- An instrument's plastic cover has a skin only 2 mm thick. A vial rack and a tie plate are to be screwed onto it from above; this part provides their threads from below.
- Datum: the rack's middle, x to the right, y to the rear.
- Rack studs, M5: x ±135, y ±99.
- Tie plate screws, M5: x -93 and 87, y 136.
- Room under the skin: x from -153 to 147, y from -111 (an opening lies in front) to 154.
- The cover comes without holes. The installer needs a way to place all six on site.
- Loads: clamping by M5 screws, and up to 20 N upward when a needle leaves a vial.
- 20 a year, dry, indoors.

Six loose nuts would each pull on a small patch of thin plastic, and would have to be held from below. One sheet joins them, spreads the clamping and fixes their pattern. Laid on top of the cover first, the same sheet is the drilling template. It lies nuts down, its front edge 2 mm behind the opening and its right edge 4 mm in from the cover's; nuts up, it would put the tie plate's holes 6 mm out. The six centres are only marked through the nuts, with a 4 mm punch, and the 5.5 mm holes are drilled with the sheet taken off, since the drill would ruin the threads.

It is laser-cut from 2 mm 5052-H32. That is too thin for a useful M5 thread, so six 6.4 mm holes take self-clinching nuts, pressed in from below; these holes are drilled after the laser.

The outline is 290 x 255 mm, from y -109 to 146, which clears the front opening by 2 mm. A window of 250 x 178 mm leaves strips 20 mm wide at the front and sides, and 57 mm at the rear, where the tie plate's screws sit. The window brings the mass from about 400 g to 160 g.

The part in CadQuery (millimetres):

```python
"""Backing frame. Origin on the rack's middle. It lies under the inlet cover's skin, and its clinch nuts take the rack's studs and the tie plate's screws.
Laid on top first, it is the template for the cover's six holes."""

import cadquery as cq

SIDES = (-1, 1)
CELL = 20
HALF = CELL / 2
LEG_Y = (0, 520)
BEARING_W = 5
SPACER_L = 10
PLATE_T, PLATE_R = 6, 6
PLATE_IN = BEARING_W / 2 + SPACER_L
PLATE_OUT = PLATE_IN + PLATE_T
BRIDGE_Y = 304
HEAD_X = 4
UPRIGHT_Y = BRIDGE_Y - PLATE_OUT - HALF
Z_AHEAD = 20.5
Z_Y = UPRIGHT_Y - Z_AHEAD
CARRIAGE_FRONT = 22
SLIDE_Y = Z_Y - CARRIAGE_FRONT - HALF
E_AHEAD = 20
E_Y = SLIDE_Y - HALF - E_AHEAD
NEEDLE_AHEAD = 16
NEEDLE_Y = E_Y - NEEDLE_AHEAD
DECK_X = (-206, 98)
BACKING_T = 2
CLINCH_HOLE = 6.4
VIAL_PITCH = 22
RACK_ROWS = 8
RACK_W = 290
RACK_D = 218
RACK_POST_IN = 10
RACK_X, RACK_Y = HEAD_X - 2.5 * VIAL_PITCH, NEEDLE_Y + (RACK_ROWS - 1) / 2 * VIAL_PITCH
TIE_SCREW_X = 90
TIE_SCREW_AHEAD = 140
PANEL_Y = LEG_Y[1] + HALF


def corner_posts(width, depth, inset):
    return [(x * (width / 2 - inset), y * (depth / 2 - inset)) for x in SIDES for y in SIDES]


RACK_POSTS = corner_posts(RACK_W, RACK_D, RACK_POST_IN)
DECK_MIDDLE = sum(DECK_X) / 2
DECK_HOLES = [(RACK_X + x, RACK_Y + y) for x, y in RACK_POSTS] + [(DECK_MIDDLE + side * TIE_SCREW_X, PANEL_Y - TIE_SCREW_AHEAD) for side in SIDES]

window = (
    cq.Workplane("XY")
    .rect(RACK_W - 4 * RACK_POST_IN, RACK_D - 4 * RACK_POST_IN)
    .extrude(BACKING_T)
    .edges("|Z")
    .fillet(PLATE_R)
)
holes = (
    cq.Workplane("XY")
    .pushPoints([(x - RACK_X, y - RACK_Y) for x, y in DECK_HOLES])
    .circle(CLINCH_HOLE / 2)
    .extrude(BACKING_T)
)

result = (
    cq.Workplane("XY", origin=(0, -RACK_D / 2, 0))
    .box(RACK_W, RACK_D / 2 + DECK_HOLES[-1][1] - RACK_Y + RACK_POST_IN, BACKING_T, centered=(True, False, False))
    .edges("|Z")
    .fillet(PLATE_R)
    .cut(window)
    .cut(holes)
)
```
